Design the front wall of a robot's connector box, by which the box hangs on the robot's cast base. Heights are from the mounting plane, widths from the middle plane.

- The base has a flat pad, 178 mm to each side, with M8 threads at ±158 mm, 50 and 130 mm up. A cable port of 250 × 96 mm, centred 90 mm up, opens in it. The base is earthed through the box, so the two must meet in bare metal.
- The box is welded S235 sheet. Its side sheets meet this wall at ±142 mm. Its floor's underside is at 15 mm and its top frame rests at 189 mm.
- A bought cable entry sits on the box side, centred 70 mm up. It needs an opening of 86 × 36 mm and four M4 screws on 103 × 32 mm, which reach 6 mm in.

The box must keep to IP67 and survive knocks. We build 800 a year.

A 12 mm plate of S235 is cut to shape and welded into the box. The thickness comes from the cable entry: its M4 threads are 7.5 mm deep, and with the drill's run-out the holes go in about 10 mm. They stay blind, so no water can follow a screw into the box.

The plate is 348 mm wide, inside the base's pad, and 174 mm high, from the floor's underside to the top frame. It closes the base's large port except for one 86 × 36 mm window, which the entry's gasket surrounds.

Four 9 mm holes take the M8 screws. They lie 16 mm outside the side sheets, so a spanner reaches the heads from outside and none of these holes opens into the box. Holes and threads are drilled, and the cut edges are broken before painting. The face toward the base is masked and stays bare, like the pad, because this joint earths the base.

The model, in build123d:

```python
"""Box flange."""

from collections import namedtuple
from math import acos, asin, atan2, cos, hypot, sin
from build123d import *

LEAD_IN = 0.8
PITCH = {3: 0.5, 4: 0.7, 5: 0.8, 6: 1, 8: 1.25, 10: 1.5, 12: 1.75, 16: 2, 20: 2.5, 24: 3}
CLEAR = {3: 3.4, 4: 4.5, 5: 5.5, 6: 6.6, 8: 9, 10: 11, 12: 13.5, 16: 17.5}
NZ = (0, 0, -1)
CORNERS = [(1, 1), (-1, 1), (-1, -1), (1, -1)]
Cut = namedtuple("Cut", "kind points up d depth pitch", defaults=[None])


def pitch_of(cut):
    return cut.pitch or PITCH.get(cut.d, 0)


BOX_SCREWS = [(y, z) for y in (-158, 158) for z in (50, 130)]
BOX_BOTTOM = 15
BOX_TOP = 189
BOX_FLANGE_T = 12
BOX_FLANGE_Y = 174
POWER_AT = (0, 70)
POWER_WINDOW, POWER_SCREWS = (86, 36), (103, 32)  # the cable entry's opening and the pattern of its screws, size 16 B
POWER_HOLES = [(POWER_AT[0] + sy * POWER_SCREWS[0] / 2, POWER_AT[1] + sz * POWER_SCREWS[1] / 2) for sy, sz in CORNERS]
BOX_FLANGE_CUTS = {"entry threads": Cut("tap", [(y, z, 0) for y, z in POWER_HOLES], NZ, 4, 7.5), "screws": Cut("drill", [(y, z, 0) for y, z in BOX_SCREWS], NZ, CLEAR[8], 14)}


def belt(circles, z=0):
    """The outline that runs anticlockwise round circles (x, y, r); a negative r is a hollow, 0 a sharp corner."""
    spans = []
    for (x0, y0, r0), (x1, y1, r1) in zip(circles, [*circles[1:], circles[0]]):
        way = atan2(y1 - y0, x1 - x0) + asin((r0 - r1) / hypot(x1 - x0, y1 - y0))
        out = Vector(sin(way), -cos(way))
        spans.append((Vector(x0, y0, z) + out * r0, Vector(x1, y1, z) + out * r1))
    edges = []
    for (a, b), (c, _) in zip(spans, [*spans[1:], spans[0]]):
        edges.append(Edge.make_line(a, b))
        if (c - b).length > 1e-6:
            edges.append(Edge.make_tangent_arc(b, b - a, c))
    return Wire(edges)


def rounded(corners):
    """The circles of a polygon whose corners are (x, y) or (x, y, radius)."""
    circles = []
    for k, corner in enumerate(corners):
        a, b, c = (Vector(*corners[i % len(corners)][:2]) for i in (k - 1, k, k + 1))
        r = corner[2] if len(corner) > 2 else 0
        u, v = (a - b).normalized(), (c - b).normalized()
        centre = b + (u + v).normalized() * (r / sin(acos(u.dot(v)) / 2)) if r else b
        circles.append((centre.X, centre.Y, r if v.cross(u).Z > 0 else -r))
    return circles


def oblong(x0, x1, y0, y1, r=0):
    (x0, x1), (y0, y1) = sorted((x0, x1)), sorted((y0, y1))
    return [(x0 + r, y0 + r, r), (x1 - r, y0 + r, r), (x1 - r, y1 - r, r), (x0 + r, y1 - r, r)]


def prism(circles, z0, z1):
    return Solid.extrude(Face(belt(circles, z0)), (0, 0, z1 - z0))


def rod(d, z0, z1, at=(0, 0)):
    return Solid.make_cylinder(d / 2, abs(z1 - z0), Plane((at[0], at[1], min(z0, z1))))


def spun(corners, at=(0, 0)):
    """The section (r, z) or (r, z, radius), revolved about an upright axis."""
    return Pos(at[0], at[1]) * Solid.revolve(Plane.XZ * Face(belt(rounded(corners))), 360, Axis.Z)


def aim(point, up):
    return Plane(point, z_dir=up).location


def drill_depth(cut):
    """How deep the drill's full diameter goes."""
    return cut.depth + {"tap": 2 * pitch_of(cut), "ream": 2}.get(cut.kind, 0)


def drill_size(cut):
    return {"tap": round(cut.d - pitch_of(cut), 1), "ream": cut.d - 0.3, "jig ream": cut.d - 0.3, "sunk": CLEAR.get(cut.d)}.get(cut.kind, cut.d)


def cutter(cut):
    """What one machined feature takes away, with its mouth at the origin."""
    r, core, deep = cut.d / 2, drill_size(cut) / 2, drill_depth(cut)
    point = [(0, -deep - 0.6 * core), (core, -deep)]
    if cut.kind in ("tap", "ream"):
        return spun([*point, (core, -cut.depth), (r, -cut.depth), (r, 0), (0, 0)])
    if cut.kind == "jig ream":
        return spun([*point, (r, -deep), (r, 0), (0, 0)])
    if cut.kind == "sunk":  # ISO 10642
        return spun([*point, (core, core - 1.12 * cut.d), (1.12 * cut.d, 0), (0, 0)])
    if cut.kind == "drill":
        return spun([*point, (core, 0), (0, 0)])
    if cut.kind == "seat":
        return spun([(0, -cut.depth), (r, -cut.depth), (r, -LEAD_IN), (r + LEAD_IN, 0), (0, 0)])
    return rod(cut.d, -cut.depth, 0)


def machined(cuts):
    """Takes the seats, pockets, grooves and holes out of the part that is being built."""
    for cut in cuts.values():
        if cut.kind != "face":
            tool = cutter(cut)
            add([aim(point, cut.up) * tool for point in cut.points], mode=Mode.SUBTRACT)


def flat(circles, t, holes=(), cuts=None):
    """A piece cut from plate: its outline, its round holes (x, y, d), and what is drilled afterwards."""
    with BuildPart() as part:
        with BuildSketch():
            add(Face(belt(circles)))
            for x, y, d in holes:
                with Locations((x, y)):
                    Circle(d / 2, mode=Mode.SUBTRACT)
        extrude(amount=t)
        machined(cuts or {})
    return part.part


def centred(size, r=0):
    return oblong(-size[0] / 2, size[0] / 2, -size[1] / 2, size[1] / 2, r)


def box_flange_blank():
    """Lying flat: x across the robot, y up."""
    with BuildPart() as blank:
        add(flat(oblong(-BOX_FLANGE_Y, BOX_FLANGE_Y, BOX_BOTTOM, BOX_TOP, 4), BOX_FLANGE_T))
        add(Pos(*POWER_AT) * prism(centred(POWER_WINDOW, 6), 0, BOX_FLANGE_T), mode=Mode.SUBTRACT)
    return blank.part


with BuildPart() as flange:
    add(box_flange_blank())
    machined(BOX_FLANGE_CUTS)

result = flange.part
```
